This part fixes a stepper motor to its machine, carries the front bearing and closes the winding's front end. Sizes run from the centre of the mounting face, rearward.

- Machine: recess 38.2 mm across, 2 mm deep; four M4 cap screws on a 47.14 mm square, put in from behind, heads 7 mm.
- Bearing: 28 mm outside, corners chamfered 0.3 mm, from 2 to 9 mm; its inner ring, 19.2 mm across, turns with a 15 mm shaft.
- Stator: face at 11 mm, 56.4 mm square, bore 35 mm. The bearing seat's axis must lie within 0.03 mm of the bore's.
- Winding: reaches forward to 4.6 mm, between radius 18.2 mm and an octagon 50.4 mm across flats.
- Rotor: starts at 13 mm.
- Four M3 tie screws at (15.8, 25) mm and each quarter turn; heads 5.6 × 2.4 mm, seated at 2.8 mm.

Loads: 150 N forward and 78 N sideways from the bearing, 1.6 N m. Outline 58 mm square. 20,000 a year.

The flange, the winding's room and the screw notches make a shape that would waste much bar, so at 20,000 a year I die cast it in aluminium A380 and turn only what must be true. Outer walls have 1.5° draft, cored ones 2°.

The 5 mm flange carries a 38.1 mm pilot, 1.6 mm high. Behind it the corners are cut away so that the M4 heads reach the flange. Four notches, 2.8 mm deep, sink the tie screws' heads 0.4 mm below the mounting face.

A 34.98 mm spigot, 1.5 mm long, centres the cap in the stator and stops 0.5 mm short of the rotor. It is turned in one chucking with the 28.01 mm bearing pocket, which keeps their axes together. The pocket's floor is relieved inside 24.1 mm, so only the outer ring bears. That leaves about 133 mm² for 150 N, or 1.1 MPa. The shaft passes through a 16 mm hole. An eight-sided room, 8 mm deep, clears the winding.

The part in CadQuery (millimetres):

```python
"""Front cap."""

import math
import cadquery as cq

FRAME = 56.4
FRONT_LEN = 11
RELIEF_AT = 19.4  # walls of the corner reliefs, from the centre lines
RELIEF_R = 4.2
RELIEF_EDGE_R = 2
FLANGE_T = 5
FLANGE_CORNER_R = 1.5
FLANGE_ROOT_R = 0.5
MOUNT_PITCH = 47.14
MOUNT_D = 5.1
PILOT_D = 38.1
PILOT_H = 1.6
TIE_AT = (15.8, 25)
TIE_NOTCH_W = 6.4
TIE_NOTCH_DEPTH = 2.8
TIE_NOTCH_BLEND = 1.2
M3_CLEAR = 3.4
FRONT_DRAFT = 1.5
CORE_DRAFT = 2
FACE_STOCK = 0.6  # left on the castings for turning
ROUND_STOCK = 0.3
ROOM_APOTHEM = 25.7  # eight-sided room for the coil ends
ROOM_CORNER_R = 2
ROOM_FILLET = 1
FRONT_FLOOR = 3
SPIGOT_H = 1.5  # centres the cap in the stator bore
SPIGOT_PLAY = 0.02
SPIGOT_RELIEF = 0.2  # the hub's shoulder stays clear of the teeth
POCKET_PLAY = 0.01  # the outer rings slide in the caps
RING_RELIEF_D = 24.5  # only the outer ring is carried
RING_RELIEF = 0.5
SHAFT_HOLE_D = 16
LEAD_IN = 0.3
BORE_D = 35
POLES = 8
POLE_STEP = 360 / POLES
BEARING_D = 28
FRONT_BEARING_AT = 2


def slope(degrees):
    return math.tan(math.radians(degrees))


def turned(point, degrees):
    """A point of the x-y plane, turned about the axis."""
    c, s = math.cos(math.radians(degrees)), math.sin(math.radians(degrees))
    return (point[0] * c - point[1] * s, point[0] * s + point[1] * c)


def pattern(point, count, start=0):
    return [turned(point, start + k * 360 / count) for k in range(count)]


TIE_POINTS = pattern(TIE_AT, 4)
MOUNT_POINTS = pattern((MOUNT_PITCH / 2, MOUNT_PITCH / 2), 4)


def both_sides(corners):
    """The corners on the +x side, and their mirror images."""
    return [*corners, *[(-x, *rest) for x, *rest in reversed(corners)]]


def relief_corners(half, grow=0):
    return [(half, RELIEF_AT + grow, RELIEF_EDGE_R), (RELIEF_AT + grow, RELIEF_AT + grow, RELIEF_R), (RELIEF_AT + grow, half, RELIEF_EDGE_R)]


def box_corners(x0, x1, y0, y1, *radius):
    return [(x0, y0, *radius), (x1, y0, *radius), (x1, y1, *radius), (x0, y1, *radius)]


def octagon_corners(apothem, radius):
    return [(*point, radius) for point in pattern((apothem, apothem * slope(POLE_STEP / 2)), POLES)]


def polygon_face(points):
    return cq.Face.makeFromWires(cq.Wire.makePolygon(points, close=True))


def drafted(corners, start, end, angle):
    """A counterclockwise outline taken from z = start to z = end, narrowing on the way by the draft angle, then rounded at its corners."""
    inset, rise = abs(end - start) * slope(angle), cq.Vector(0, 0, end - start)
    near = [cq.Vector(corner[0], corner[1], start) for corner in corners]
    inward = [cq.Vector(0, 0, 1).cross(b - a).normalized() for a, b in zip(near, near[1:] + near[:1])]
    far = [p + (m + n) * (inset / (1 + m.dot(n))) + rise for p, m, n in zip(near, inward[-1:] + inward[:-1], inward)]
    count = len(corners)
    sides = [polygon_face([near[i], near[(i + 1) % count], far[(i + 1) % count], far[i]]) for i in range(count)]
    shell = cq.Shell.makeShell([polygon_face(near), polygon_face(far), *sides])
    prism = cq.Workplane(obj=cq.Solid.makeSolid(shell))
    for corner, p, q in zip(corners, near, far):
        if len(corner) == 3:
            middle = ((p + q) * 0.5).toTuple()
            prism = prism.edges(cq.selectors.NearestToPointSelector(middle)).fillet(corner[2])
    return prism


def revolved(profile):
    """The solid that a profile of (radius, z) sweeps about the axis."""
    return cq.Workplane("XZ").polyline(profile).close().revolve(360, (0, 0, 0), (0, 1, 0))


def coil_room(face, way, depth):
    """The cored room round a cap's bearing hub. It opens at z = face and runs depth along way."""
    hub_r = BORE_D / 2 + ROUND_STOCK + SPIGOT_H * slope(CORE_DRAFT)
    mouth, floor = face - way * FACE_STOCK, face + way * depth
    hub = revolved([(0, mouth), (hub_r, mouth), (hub_r + (depth + FACE_STOCK) * slope(CORE_DRAFT), floor), (0, floor)])
    room = drafted(octagon_corners(ROOM_APOTHEM, ROOM_CORNER_R), mouth, floor, CORE_DRAFT).cut(hub)
    return room.edges().filter(lambda edge: abs(edge.Center().z - floor) < 0.01).fillet(ROOM_FILLET)


def cast_hub(face, way):
    """The end of the bearing hub, which stands beyond the cap's face."""
    top_r, top = BORE_D / 2 + ROUND_STOCK - FACE_STOCK * slope(CORE_DRAFT), face - way * (SPIGOT_H + FACE_STOCK)
    foot_r, foot = top_r + SPIGOT_H * slope(CORE_DRAFT), face - way * FACE_STOCK
    return revolved([(0, top), (top_r, top), (foot_r, foot), (0, foot)])


def cored_pocket(face, way, shoulder, outside):
    """The bearing pocket and the shaft's hole as they are cored, from the hub's end to the outside."""
    top, stop, relief = face - way * (SPIGOT_H + FACE_STOCK), shoulder - way * ROUND_STOCK, shoulder + way * RING_RELIEF
    pocket_r, hole_r, draft = BEARING_D / 2 - ROUND_STOCK, SHAFT_HOLE_D / 2 - ROUND_STOCK, slope(CORE_DRAFT)
    return revolved([(0, top), (pocket_r, top), (pocket_r - abs(stop - top) * draft, stop), (RING_RELIEF_D / 2, stop), (RING_RELIEF_D / 2 - RING_RELIEF, relief),
                     (hole_r, relief), (hole_r - abs(outside - relief) * draft, outside), (0, outside)])


def turned_register(face, way, shoulder):
    """What one chucking takes from a cap: stack face, spigot, bearing pocket and the shaft's hole."""
    spigot_r, pocket_r, end = (BORE_D - SPIGOT_PLAY) / 2, (BEARING_D + POCKET_PLAY) / 2, face - way * SPIGOT_H
    clear_r, beyond, through, step = (BORE_D / 2 + ROOM_APOTHEM) / 2, face - way * 5, face + way * 15, face + way * SPIGOT_RELIEF
    return revolved([(0, beyond), (FRAME, beyond), (FRAME, face), (clear_r, face), (clear_r, step), (spigot_r, step), (spigot_r, end + way * LEAD_IN), (spigot_r - LEAD_IN, end),
                     (pocket_r + LEAD_IN, end), (pocket_r, end + way * LEAD_IN), (pocket_r, shoulder), (SHAFT_HOLE_D / 2, shoulder), (SHAFT_HOLE_D / 2, through), (0, through)])


def corner_relief():
    """One corner relief of the front cap, down to the back of the flange."""
    half, far, start = FRAME / 2 + 0.01, FRAME / 2 + 5, RELIEF_AT - RELIEF_EDGE_R - 1.5
    grow = -FACE_STOCK * slope(FRONT_DRAFT)
    shape = [(half + grow, start), (far, start), (far, far), (start, far), (start, half + grow), *relief_corners(half + grow, grow)[::-1]]
    return drafted(shape, FRONT_LEN + FACE_STOCK, FLANGE_T, FRONT_DRAFT).faces("<Z").edges().fillet(FLANGE_ROOT_R)


def tie_notch():
    """One of the four notches in the flange's edge in which the tie screws' heads are sunk."""
    (x, y), half, flare = TIE_AT, TIE_NOTCH_W / 2, FRAME / 2 - 0.1
    side = [(half, y - half, half - 0.2), (half, flare, TIE_NOTCH_BLEND), (half + 2, flare + 2)]
    return drafted([(x + across, *rest) for across, *rest in both_sides(side)], TIE_NOTCH_DEPTH, -FACE_STOCK, -CORE_DRAFT)


def cut_four(body, tool):
    """The body, cut by the tool at each quarter turn about the axis."""
    for k in range(4):
        body = body.cut(tool.rotate((0, 0, 0), (0, 0, 1), 90 * k))
    return body


def front_casting():
    """The front cap as it leaves the die; the flange face will be z = 0."""
    half = FRAME / 2 + (FRONT_LEN + FACE_STOCK) * slope(FRONT_DRAFT)
    pilot_r, pilot_top = PILOT_D / 2 + ROUND_STOCK, -PILOT_H - FACE_STOCK
    cap = drafted(box_corners(-half, half, -half, half, FLANGE_CORNER_R), -FACE_STOCK, FRONT_LEN + FACE_STOCK, FRONT_DRAFT)
    cap = cut_four(cap, corner_relief())
    cap = cut_four(cap, tie_notch())
    return (
        cap
        .union(revolved([(0, pilot_top), (pilot_r, pilot_top), (pilot_r + PILOT_H * slope(5), -FACE_STOCK), (0, -FACE_STOCK)]))
        .cut(coil_room(FRONT_LEN, -1, FRONT_LEN - FRONT_FLOOR))
        .union(cast_hub(FRONT_LEN, -1))
        .cut(cored_pocket(FRONT_LEN, -1, FRONT_BEARING_AT, pilot_top))
    )


def drills(points, diameter):
    return cq.Workplane("XY").pushPoints(points).circle(diameter / 2).extrude(FRAME, both=True)


cap = front_casting()
# Flange face and pilot, NEMA 23
cap = cap.cut(revolved([(0, -5), (FRAME, -5), (FRAME, 0), (PILOT_D / 2, 0), (PILOT_D / 2, LEAD_IN - PILOT_H), (PILOT_D / 2 - LEAD_IN, -PILOT_H), (0, -PILOT_H)]))
cap = cap.cut(turned_register(FRONT_LEN, -1, FRONT_BEARING_AT))
cap = cap.cut(drills(MOUNT_POINTS, MOUNT_D))
cap = cap.cut(drills(TIE_POINTS, M3_CLEAR))

result = cap
```
